At both ends of each of a stator's twelve teeth, a part must keep 88 turns of 0.4 mm wire off the iron and in place; with 24 in each motor, that makes 120,000 a year. Heights are from the stack's end face and radii from the motor's axis: the tooth is 4.2 mm wide between radii 16 and 24.8, and slot paper beside it stands 2.3 high. At one end a 1.6 mm circuit board rests at height 7 and must be centred by notches 2.9 wide, open outward from radius 24.3; at the other a plate of 24 mm radius lies at 8.25. The rotor turns at radius 14.6, and the housing's bore has a radius of 26.5. The winding is warm and is soaked in varnish.

The same part serves both ends, so one moulding in flame-retardant PBT-GF30 covers the whole motor.

A bridge as wide as the tooth stands 3 mm high, 0.7 mm above the slot paper, so the wire crosses the tooth clear of the paper. The paper is 0.25 mm thick and stands outside the bridge, so a taut wire still leans on its outer edge as it leaves the slot; the bridge's straight sides back the paper up to that edge. Its top corners are rounded to 0.7 mm for the wire to bend over. The bridge is hollow from below with side walls and a top of about 1 mm, like the flanges, so that these do not sink in the mould. Its ends, where it joins the flanges, are 1.5 mm thick; a slight sink there would show on the flanges' outer faces, which touch nothing.

Two flanges, 0.95 mm thick and 7 mm high, hold the coil. The inner one is 6 mm wide and the outer 11 mm, which leaves a gap to the next tooth's part. The circuit board rests on their tops.

A tongue on the outer flange, 2.7 mm wide and 1.5 mm high, enters the board's notch. It stands outside radius 24, so at the other end it passes beside the plate.

The part in CadQuery (millimetres):

```python
"""Tooth insulator. The end of a bobbin: z = 0 lies on the stack, the wire bends over its cored bridge, and its flanges carry the circuit board."""

from math import radians, tan
import cadquery as cq

NOTCH_DRAFT = 3
TOOTH_W = 4.2
SHOE_BACK = 16
YOKE_FACE = 24.8
LINER_OVERHANG = 2.3
BRIDGE_H, BRIDGE_WALL, BOBBIN_H, BOBBIN_T, BOBBIN_WIDTHS = 3, 1, 7, 0.95, (6, 11)
TONGUE_W = 2.7
TONGUE_H = 1.5
BRIDGE_R = BRIDGE_H - LINER_OVERHANG

insulator = (
    cq.Workplane("YZ", origin=(SHOE_BACK - BOBBIN_T / 2, 0, 0))
    .center(0, BRIDGE_H / 2)
    .rect(TOOTH_W, BRIDGE_H)
    .extrude(YOKE_FACE - SHOE_BACK + BOBBIN_T)
    .edges("|X and >Z")
    .fillet(BRIDGE_R)
)

for x, width in zip((SHOE_BACK - BOBBIN_T, YOKE_FACE), BOBBIN_WIDTHS):
    flange = (
        cq.Workplane("XY", origin=(x + BOBBIN_T / 2, 0, 0))
        .rect(BOBBIN_T, width)
        .extrude(BOBBIN_H, taper=0.6)
    )
    insulator = insulator.union(flange)

tongue = (
    cq.Workplane("XY", origin=(YOKE_FACE + BOBBIN_T / 2, 0, BOBBIN_H))
    .rect(BOBBIN_T - 2 * BOBBIN_H * tan(radians(0.6)), TONGUE_W)
    .extrude(TONGUE_H, taper=0.6)
)

core_outline = (
    cq.Sketch()
    .rect(YOKE_FACE - SHOE_BACK - BRIDGE_WALL, TOOTH_W - 2 * BRIDGE_WALL)
    .vertices()
    .fillet(BRIDGE_WALL / 2)
)
core = (
    cq.Workplane("XY", origin=((SHOE_BACK + YOKE_FACE) / 2, 0, 0))
    .placeSketch(core_outline)
    .extrude(BRIDGE_H - BRIDGE_WALL, taper=NOTCH_DRAFT)
)

result = insulator.union(tongue).cut(core)
```
